Rear housing of a servo motor, for brake, bearing, resolver and connectors. Datum: axis and stator's rear face; depths run rearward, y points up, x to the right as seen from the shaft end. "x4" means repeated each quarter turn.

- Stator: 191 mm square, corners recessed to 66 mm. M8 tie screws at (86, 53.5) x4, washers seated at 61 mm; 11 mm sleeves enter 7.25 mm at two opposite ones.
- Brake: 102 mm across, face at 53 mm, 62 mm pilot; M5 screws from the rear on an 88 mm circle at 45°. Torque 22 N m.
- Bearing 62 x 16 mm, from 56 mm, sliding; 400 N radial. Springs 3.5 mm high push it forward with 500 N.
- Resolver: 52.4 mm pilot, flange at 88 mm; three M4 on a 66 mm circle.
- Cover at 104 mm: M4 at (64.5, -32) x4.
- Connectors, 28 mm square, M3 screws 22 mm apart: x 30, height 96, depth 21; x -19, height 78, depth 88.
- Protective earth of the 560 V motor: lug on its own M4 screw at (44.5, 44.5), depth 53.
- Winding socket: two M4 at (±13, 68), depth 53.
- Through the inner wall: the temperature sensor's leads at (-20, 56), in a grommet for a 7 mm hole; a dial's stylus at (18.9, -45.7), which reads the brake's air gap.
- IP64. Yearly need: 6,000.

So many bosses, pads and holes in one housing, at 6,000 a year, suit a pressure die casting in A380. Walls are about 4 mm, and a 4.5 mm wall parts the brake's room from the resolver's.

Brake seat, bearing seat and resolver pilot are bored from the front in one set-up, so all three share an axis. The bore steps from 62 to 52.4 mm behind the bearing, and the springs push against that step. An O-ring groove in the bearing seat keeps the sliding ring from creeping.

Four corners are cut back to 61 mm depth, so the tie screws' heads don't stand out behind the wide part of the housing. Ribs under the connector pads hold blind M3 threads: these lie outside the connectors' seals, and a through hole would let water in.

Two holes in the inner wall locate the casting on the mill.

The model, in FreeCAD:

```python
"""Rear shield. z = 0 is the motor's flange face, 92 mm in front of the stator's rear face, and z points forward to the shaft end: a depth d lies at z = -92 - d."""

import math
import FreeCAD as App
import Part
from FreeCAD import Vector

BODY_HALF = 95.5
NOTCH = 66  # the long corners are recessed for the mounting screws
LOBE_R, NOTCH_R = 7, 6
STACK_FRONT = -36.5
SHEET = 0.5
STATOR_SHEETS = 111  # one more or less brings the pressed stack within 0.25 of its length
STACK = STATOR_SHEETS * SHEET
STACK_REAR = STACK_FRONT - STACK
BODY_REAR = -164
BODY_EDGE_R = 3.5
STOCK = 0.6
WALL = 4
REAR_FILLET = 1
REAR_DRAFT, STAR_DRAFT, ROOM_DRAFT, BOSS_DRAFT, PIN_DRAFT = 0.6, 0.9, 1.7, 3, 2
DEEP_ROOM_DRAFT, RIB_DRAFT = 1.2, 1
REAR_FLOOR = -159.5
RIBS = 8
RIB_W = 4
REAR_RIB_H = 8
LEAD_IN = 0.5
TIE_AT = (86, 53.5)
TIE_BOSS_R = 8
TIE_SEAT = -153
RECESS_R = 10
SLEEVE_D = 11
SLEEVE_SEAT = 8.5  # the longest sleeve that is sold stays off the seats' floors
STAR_HALF, STAR_FLAT, STAR_WAIST, STAR_R = 77, 36, 52, 10
STAR_REAR = -196
COVER_SCREW_AT = (64.5, -32)
COVER_TAP, COVER_DRILL = 9.5, 12.5
REAR_BEARING = (30, 62, 16, 40.4, 54, 9.5)  # ISO 15, 6206
BORE_CLIP_SLOT = 2.65
REAR_BEARING_Z = -164  # its outer face
WAVES = 3
WAVE_T = 0.7
WAVE_H = 2.1
WAVE_Z = REAR_BEARING_Z - WAVE_H - (WAVES - 1) * WAVE_T
SEAT_GROOVE = 1.6
SEAT_GROOVE_W = BORE_CLIP_SLOT
REAR_CORD_Z = -154
BRAKE_SEAT_Z = -145
BRAKE_SCREW_CIRCLE = 88
BRAKE_SCREW_HOLE = 5.5
GAUGE_R = 49.5
GAUGE_ANGLE = 292.5
RESOLVER_D = 52.4
RESOLVER_SEAT = -180
CLEAT_CIRCLE, CLEAT_ANGLES = 66, (30, 150, 270)
CLEAT_TAP, CLEAT_DRILL = 8.5, 11.5
POWER_AT = (30, -113, 96)
SIGNAL_AT = (-19, -180, 78)
POWER_PAD_W, POWER_PAD_END, SIGNAL_PAD_W = 38, -134, 30
BASE_W = 28
BASE_SCREWS = 22
BASE_TAP, BASE_DRILL, BASE_RIB_W, BASE_RIB_H = 6.5, 7.5, 5.6, 9.2  # blind, as they lie outside the O-ring
LEAD_HOLE, LEAD_DEPTH = 17, 11
EARTH_R = 63
EARTH_ANGLE = 45
EARTH_TAP, EARTH_DRILL = 9, 11.5
SENSOR_HOLE_AT, SENSOR_HOLE = (-20, 56), 7
SOCKET_EARS = (13, 68)
TAP_DRILL = {3: 2.5, 4: 3.3, 5: 4.2, 8: 6.8, 12: 10.2}
DRILL_POINT = 140


def tan(degrees):
    return math.tan(math.radians(degrees))


def turned(point, degrees):
    """The point (x, y, ...) turned about z; what follows x and y stays."""
    c, s = math.cos(math.radians(degrees)), math.sin(math.radians(degrees))
    return (point[0] * c - point[1] * s, point[0] * s + point[1] * c, *point[2:])


def polar(radius, degrees):
    return turned((radius, 0), degrees)


def fourfold(points):
    return [turned(p, 90 * k) for k in range(4) for p in points]


def outline(corners, z=0, inset=0):
    """A wire at height z through corners (x, y) or (x, y, radius), drawn in by the inset."""
    points = [Vector(c[0], c[1], z) for c in corners]
    radii = [c[2] if len(c) > 2 else 0 for c in corners]
    clockwise = sum(a.x * b.y - a.y * b.x for a, b in zip(points, points[1:] + points[:1])) < 0
    if clockwise:
        points.reverse()
        radii.reverse()
    up = Vector(0, 0, 1)
    spots = []
    for before, point, after, radius in zip(points[-1:] + points[:-1], points, points[1:] + points[:1], radii):
        a, b = (point - before).normalize(), (after - point).normalize()
        left_a, left_b = up.cross(a), up.cross(b)
        miter = (left_a + left_b) * (1 / (1 + a.dot(b)))
        corner = point + miter * inset
        if radius:
            side = 1 if a.cross(b).z > 0 else -1
            radius -= side * inset
            centre = corner + miter * (side * radius)
            spots.append((centre - left_a * (side * radius),
                          centre + (corner - centre).normalize() * radius,
                          centre - left_b * (side * radius)))
        else:
            spots.append((corner,))
    edges = []
    for last, spot in zip(spots[-1:] + spots[:-1], spots):
        edges.append(Part.LineSegment(last[-1], spot[0]).toShape())
        if len(spot) > 1:
            edges.append(Part.Arc(*spot).toShape())
    return Part.Wire(edges)


def drafted(corners, start, end, angle):
    """A prism through these corners at the height start, which narrows by the draft angle toward the height end."""
    return Part.makeLoft([outline(corners, start), outline(corners, end, abs(end - start) * tan(angle))], True, True)


def bar(start, end, width, radius):
    """The corners of a rib or boss that lies along x."""
    return [(start, -width / 2, radius), (end, -width / 2, radius), (end, width / 2, radius), (start, width / 2, radius)]


def revolved(corners):
    """Half a section through corners (r, z) or (r, z, radius), revolved about z."""
    half = Part.Face(outline(corners)).rotated(Vector(0, 0, 0), Vector(1, 0, 0), 90)
    return half.revolve(Vector(0, 0, 0), Vector(0, 0, 1), 360)


def placed(shape, points, tilt=0):
    """Copies of a shape at these points (x, y, z), tilted about x."""
    rotation = App.Rotation(Vector(1, 0, 0), tilt)
    return [shape.transformed(App.Placement(Vector(*p), rotation).toMatrix()) for p in points]


def around(shape, count, first=0):
    """Copies of a shape, evenly turned about z."""
    return [shape.rotated(Vector(0, 0, 0), Vector(0, 0, 1), first + 360 / count * k) for k in range(count)]


def at_height(spots, z):
    return [(*p, z) for p in spots]


def edges_at(part, z):
    return [e for e in part.Edges if abs(e.CenterOfMass.z - z) < 1e-3 and all(abs(v.Z - z) < 1e-3 for v in e.Vertexes)]


def root_edges(part, z):
    """The edges where something stands on the flat face at this height."""
    flats = [f for f in part.Faces if isinstance(f.Surface, Part.Plane) and abs(f.CenterOfMass.z - z) < 1e-3]
    face = max(flats, key=lambda f: f.Area)
    return [w for w in face.Wires if not w.isSame(face.OuterWire)][0].Edges


def tapped_hole(d, thread, drilled, mouth=None, angle=90):
    """The room of a blind tapped hole that runs from the origin to -z, with its countersink and the drill's point."""
    core, lip = TAP_DRILL[d] / 2, (mouth or d + 0.6) / 2
    return revolved([(0, 0), (lip, 0), (d / 2, (d / 2 - lip) / tan(angle / 2)), (d / 2, -thread), (core, -thread), (core, -drilled), (0, -drilled - core / tan(DRILL_POINT / 2))])


def core_pin(d, depth, draft=PIN_DRAFT):
    """The room that a die's pin leaves, d across at the origin and narrowing to -z."""
    return Part.makeCone(d / 2 - depth * tan(draft), d / 2, depth, Vector(0, 0, -depth))


def ring(bore, outside, height):
    return Part.makeCylinder(outside / 2, height).cut(Part.makeCylinder(bore / 2, height))


def body_corners(grow=0):
    half, notch = BODY_HALF + grow, NOTCH + grow
    return fourfold([(half, -notch, LOBE_R + grow), (half, notch, LOBE_R + grow), (notch, notch, NOTCH_R - grow)])


def room_corners():
    """The inside at the joint face, with a boss for each tie screw."""
    half, notch, x, y = BODY_HALF - WALL, NOTCH - WALL, TIE_AT[0] - TIE_BOSS_R, TIE_AT[1] - TIE_BOSS_R
    return fourfold([(half, -notch, 3.5), (half, y, 3.5), (x, y, TIE_BOSS_R), (x, notch, 3.5), (notch, notch, NOTCH_R + WALL)])


def housing_corners():
    """The resolver housing at its root: one corner of each lobe is drawn in to a round boss for the cover's screw."""
    grow = 0.5
    half, boss = STAR_HALF + grow, COVER_SCREW_AT[0] + 7
    return fourfold([(boss, -35.5, 7), (boss, -26, 1.5), (half, -24, 2.5), (half, STAR_FLAT + grow, STAR_R + grow), (STAR_WAIST + grow, STAR_WAIST + grow, 6)])


def star_room_corners():
    """The inside of the resolver housing and the cover at the gasket."""
    half, boss, side, waist = STAR_HALF - 4, COVER_SCREW_AT[0] - 5.5, COVER_SCREW_AT[1] + 5.5, STAR_WAIST - 3.5
    return fourfold([(boss, -41.5, 3), (boss, side, 4.5), (half - 7, side, 3), (half, side + 7, 4), (half, STAR_FLAT - 2.5, STAR_R - 4), (waist, waist, 9)])


TIES = fourfold([TIE_AT])
SLEEVES = TIES[::2]
COVER_SCREWS = fourfold([COVER_SCREW_AT])
BRAKE_SCREWS = fourfold([polar(BRAKE_SCREW_CIRCLE / 2, 45)])
CLEATS = [polar(CLEAT_CIRCLE / 2, a) for a in CLEAT_ANGLES]
EARTH_AT = polar(EARTH_R, EARTH_ANGLE)
SOCKET_SCREWS = [(side * SOCKET_EARS[0], SOCKET_EARS[1]) for side in (-1, 1)]
GAUGE_AT = polar(GAUGE_R, GAUGE_ANGLE)
WALL_HOLES = [SENSOR_HOLE_AT, GAUGE_AT]  # both hold the casting on the mill; then they pass the sensor's leads and the dial's stylus
BASE_HOLES = fourfold([(BASE_SCREWS / 2, BASE_SCREWS / 2)])


def sleeve_seat():
    """The room of a sleeve's seat, from the origin to -z."""
    r = SLEEVE_D / 2
    return revolved([(0, 0), (r + LEAD_IN, 0), (r, -LEAD_IN), (r, -SLEEVE_SEAT), (0, -SLEEVE_SEAT)])


def seat_groove(size):
    """The room of the O-ring's groove in the seat of this bearing, about z = 0."""
    return ring(size[1] - 1, size[1] + 2 * SEAT_GROOVE, SEAT_GROOVE_W).translated(Vector(0, 0, -SEAT_GROOVE_W / 2))


def recess_corners(wall=0):
    """The corner of the +x lobe that is cut back for a tie screw's head, with a wall round it if one is given."""
    r, far = RECESS_R + wall, BODY_HALF + 5
    x, y = TIE_AT[0] - r, TIE_AT[1] - r
    return [(x, y, r), (far, y), (far, NOTCH + 5), (x, NOTCH + 5)]


def screw_ribs(at, floor, end):
    """Two ribs on the wall under a receptacle, from the floor of the room to the height end, which take its blind threads."""
    x, _, top = at
    half, low = BASE_RIB_W / 2, top - BASE_RIB_H - (abs(end - floor) * tan(RIB_DRAFT))
    half += abs(end - floor) * tan(RIB_DRAFT)
    return [drafted([(u - half, low, 2), (u + half, low, 2), (u + half, top), (u - half, top)], floor, end, RIB_DRAFT) for u in (x - BASE_SCREWS / 2, x + BASE_SCREWS / 2)]


def rear_shield_casting():
    joint, rim, seat, stub = STACK_REAR + STOCK, STAR_REAR - STOCK, BRAKE_SEAT_Z + STOCK, RESOLVER_SEAT - STOCK
    bore, pilot = REAR_BEARING[1] / 2, RESOLVER_D / 2
    hub, boss = bore + 5, BRAKE_SCREW_CIRCLE / 2

    room = drafted(room_corners(), joint, REAR_FLOOR, DEEP_ROOM_DRAFT)
    room = room.cut(revolved([(0, REAR_FLOOR), (hub + 0.6, REAR_FLOOR), (hub, seat), (0, seat)])).removeSplitter()
    rib = drafted(bar(hub - 2, BODY_HALF + 5, RIB_W, 1), REAR_FLOOR - 1, REAR_FLOOR + REAR_RIB_H, PIN_DRAFT)
    room = room.cut(around(rib, RIBS)).removeSplitter()
    rib = drafted(bar(hub - 4, boss, 7, 1), REAR_FLOOR - 1, seat, PIN_DRAFT)
    room = room.cut(around(rib, 4, 45)).removeSplitter()
    for radius, spots in ((6.8, BRAKE_SCREWS), (4.9, [EARTH_AT, *SOCKET_SCREWS])):
        pillar = Part.makeCone(radius, radius - 0.7, seat - REAR_FLOOR + 1)
        room = room.cut(placed(pillar, at_height(spots, REAR_FLOOR - 1))).removeSplitter()
    room = room.makeFillet(REAR_FILLET, edges_at(room, REAR_FLOOR))
    recess_wall = drafted(recess_corners(WALL), REAR_FLOOR - 1, TIE_SEAT + WALL, BOSS_DRAFT)
    room = room.cut(around(recess_wall, 4)).removeSplitter()
    room = room.cut(screw_ribs(POWER_AT, REAR_FLOOR - 1, POWER_AT[1] + BASE_W / 2)).removeSplitter()

    star_room = drafted(star_room_corners(), rim, BODY_REAR, ROOM_DRAFT)
    star_room = star_room.cut(revolved([(0, BODY_REAR), (hub + 0.2, BODY_REAR), (hub - 0.2, WAVE_Z - 3, 2), (pilot + 5.5, WAVE_Z - 5, 2), (pilot + 5, stub), (0, stub)])).removeSplitter()
    pillar = Part.makeCone(4.4, 5.2, BODY_REAR + 1 - stub)
    star_room = star_room.cut(placed(pillar, at_height(CLEATS, stub))).removeSplitter()
    star_room = star_room.makeFillet(REAR_FILLET, edges_at(star_room, BODY_REAR))
    star_room = star_room.cut(screw_ribs(SIGNAL_AT, BODY_REAR + 1, SIGNAL_AT[1] - BASE_W / 2)).removeSplitter()

    shield = drafted(body_corners(), STACK_REAR, BODY_REAR, REAR_DRAFT)
    shield = shield.makeFillet(BODY_EDGE_R, edges_at(shield, BODY_REAR))
    recess = drafted(recess_corners(), BODY_REAR, TIE_SEAT, BOSS_DRAFT)
    shield = shield.cut(around(recess, 4)).removeSplitter()
    outer = []
    for e in edges_at(shield, TIE_SEAT):
        x, y = abs(e.CenterOfMass.x), abs(e.CenterOfMass.y)
        if max(x, y) > BODY_HALF - 4 or min(x, y) > NOTCH - 4:
            outer.append(e)
    shield = shield.makeFillet(2.5, outer)
    shield = shield.fuse(Part.Face(outline(body_corners(), STACK_REAR)).extrude(Vector(0, 0, STOCK))).removeSplitter()
    shield = shield.fuse(drafted(housing_corners(), BODY_REAR, rim, STAR_DRAFT)).removeSplitter()
    shield = shield.makeFillet(REAR_FILLET, root_edges(shield, BODY_REAR))
    # Pads for the receptacles
    for (x, _, top), width, start, end in ((POWER_AT, POWER_PAD_W, joint, POWER_PAD_END), (SIGNAL_AT, SIGNAL_PAD_W, BODY_REAR, rim)):
        cast_top = top + 0.3 + (start - end) * tan(STAR_DRAFT)
        pad = drafted([(x - width / 2, top - 4), (x + width / 2, top - 4), (x + width / 2, cast_top), (x - width / 2, cast_top)], start, end, STAR_DRAFT)
        shield = shield.fuse(pad).removeSplitter()
    shield = shield.cut(room).removeSplitter()
    shield = shield.cut(star_room).removeSplitter()
    # Cored holes
    shield = shield.cut(revolved([(0, seat), (bore - 0.3, seat), (bore - 1.1, WAVE_Z + STOCK, 1), (pilot - 1, WAVE_Z + STOCK), (pilot - 0.3, stub), (0, stub)])).removeSplitter()
    pin = core_pin(SLEEVE_D - 0.5, (joint - TIE_SEAT) / 2, 1.5)
    shield = shield.cut(placed(pin, at_height(TIES, joint)) + placed(pin, at_height(TIES, TIE_SEAT), 180)).removeSplitter()
    pin = core_pin(BRAKE_SCREW_HOLE - 0.2, seat - BODY_REAR)
    shield = shield.cut(placed(pin, at_height(BRAKE_SCREWS, seat))).removeSplitter()
    pin = core_pin(SENSOR_HOLE + 1, REAR_FLOOR - BODY_REAR, 5)
    shield = shield.cut(placed(pin, at_height(WALL_HOLES, REAR_FLOOR))).removeSplitter()
    pin = core_pin(7.5, 21, 2.2)
    shield = shield.cut(placed(pin, at_height(COVER_SCREWS, REAR_FLOOR))).removeSplitter()
    pin = core_pin(2.8, 8)
    pins = placed(pin, at_height([EARTH_AT, *SOCKET_SCREWS], seat))
    pins += placed(pin, at_height(COVER_SCREWS, rim) + at_height(CLEATS, stub), 180)
    return shield.cut(pins).removeSplitter()


bore, pilot = REAR_BEARING[1] / 2, RESOLVER_D / 2
width = 2 * (BODY_HALF + 5)
shield = rear_shield_casting()
# From the front: joint face, brake seat, bearing seat and resolver pilot in line
shield = shield.cut(Part.makeBox(width, width, 2 * STOCK, Vector(-width / 2, -width / 2, STACK_REAR))).removeSplitter()
shield = shield.cut(Part.makeCylinder(math.hypot(*SOCKET_EARS) + 6, 2 * STOCK, Vector(0, 0, BRAKE_SEAT_Z))).removeSplitter()
shield = shield.cut(revolved([(0, BRAKE_SEAT_Z), (bore + LEAD_IN, BRAKE_SEAT_Z), (bore, BRAKE_SEAT_Z - LEAD_IN), (bore, WAVE_Z), (pilot, WAVE_Z),
                              (pilot, RESOLVER_SEAT + LEAD_IN), (pilot + LEAD_IN, RESOLVER_SEAT), (0, RESOLVER_SEAT)])).removeSplitter()
shield = shield.cut(placed(sleeve_seat(), at_height(SLEEVES, STACK_REAR))).removeSplitter()
shield = shield.cut(seat_groove(REAR_BEARING).translated(Vector(0, 0, REAR_CORD_Z))).removeSplitter()
shield = shield.cut(placed(tapped_hole(4, EARTH_TAP, EARTH_DRILL), at_height([EARTH_AT, *SOCKET_SCREWS], BRAKE_SEAT_Z))).removeSplitter()
# From the rear: gasket face, resolver seat, screw holes
shield = shield.cut(Part.makeBox(width, width, 2 * STOCK, Vector(-width / 2, -width / 2, STAR_REAR - 2 * STOCK))).removeSplitter()
shield = shield.cut(Part.makeCylinder(CLEAT_CIRCLE / 2 + 8, 2 * STOCK, Vector(0, 0, RESOLVER_SEAT - 2 * STOCK))).removeSplitter()
screw_hole = Part.makeCylinder(BRAKE_SCREW_HOLE / 2, BRAKE_SEAT_Z - BODY_REAR)
shield = shield.cut(placed(screw_hole, at_height(BRAKE_SCREWS, BODY_REAR))).removeSplitter()
shield = shield.cut(placed(tapped_hole(4, COVER_TAP, COVER_DRILL), at_height(COVER_SCREWS, STAR_REAR), 180)).removeSplitter()
shield = shield.cut(placed(tapped_hole(4, CLEAT_TAP, CLEAT_DRILL), at_height(CLEATS, RESOLVER_SEAT), 180)).removeSplitter()
# From above: the pads, each with a lead hole and four blind M3 threads
lead_hole = revolved([(0, 0), (LEAD_HOLE / 2 + LEAD_IN, 0), (LEAD_HOLE / 2, -LEAD_IN), (LEAD_HOLE / 2, -LEAD_DEPTH), (0, -LEAD_DEPTH)])
base_hole = tapped_hole(3, BASE_TAP, BASE_DRILL, 3.2)
for (x, z, top), start, end in ((POWER_AT, STACK_REAR, POWER_PAD_END), (SIGNAL_AT, BODY_REAR, STAR_REAR)):
    shield = shield.cut(Part.makeBox(POWER_PAD_W + 2, 3, start - end, Vector(x - POWER_PAD_W / 2 - 1, top, end))).removeSplitter()
    shield = shield.cut(placed(lead_hole, [(x, top, z)], -90)).removeSplitter()
    shield = shield.cut(placed(base_hole, [(x + u, top, z + v) for u, v in BASE_HOLES], -90)).removeSplitter()

result = shield
Part.show(result)
```
